- One of the two plates between which a polyacrylamide gel is cast upright. The comb that forms the sample wells enters through this plate.
- Datum: middle of the lower edge; x sideways, z up, in mm.
- Opposite plate: glass, 160 x 160, edges flush with this one.
- Comb: needs an opening 124 wide and 17 deep, centred in the upper edge. Radii up to 4 in its lower corners clear the comb.
- Spacers: 18 wide, up both sides from x ±62 to ±80.
- Outside: a pouch of 0.1 polyethylene film, then a flat wall or the next mould.
- Must work beside existing plates 2.4 thick. Four moulds share a stack, which allows at most 3.5 a plate.
- Load: 350 N through each spacer, at x ±66, z 75.
- Touches gel solution; washed with detergent and handled bare-handed.
- 300 a year.

Gel needs a flat, clear wall that the solution doesn't attack, and float glass is flat as bought. I take stock 2.5 mm soda-lime sheet, close enough to the existing 2.4 mm plates to share a stack with them.

The outline is 160 x 160 mm, to sit flush with its partner. The notch is 124 mm wide and 17 mm deep, for the comb. That leaves an ear 18 mm wide on each side, exactly covering a spacer, so the spacer is backed right up to the top of the glass.

A sharp inside corner is where a notched plate cracks, so the notch has 3 mm radii at its floor. The outer corners and the notch's lips have 1 mm radii.

The plate is cut from sheet and its edges are polished, to spare both the film and the fingers. The clamp load goes straight through glass and spacer, so it puts little bending into the plate.

The model, in CadQuery:

```python
"""Notched glass, lying flat: the origin is the middle of its lower face, 80 above the brief's datum; Y is the brief's z, and Z runs through the thickness."""

import cadquery as cq

GLASS_W, GLASS_H = 160, 160  # flush with the opposite plate
GLASS_T = 2.5
GLASS_R = 1
SPACER_W = 18
NOTCH_W, NOTCH_H, NOTCH_R = GLASS_W - 2 * SPACER_W, 17, 3

notch = (
    cq.Workplane("XY")
    .center(0, GLASS_H / 2)
    .rect(NOTCH_W, 2 * NOTCH_H)
    .extrude(GLASS_T)
    .edges("|Z")
    .fillet(NOTCH_R)
)

glass = (
    cq.Workplane("XY")
    .rect(GLASS_W, GLASS_H)
    .extrude(GLASS_T)
    .cut(notch)
    .edges("|Z and (<Y or >Y)")
    .fillet(GLASS_R)
)

result = glass
```
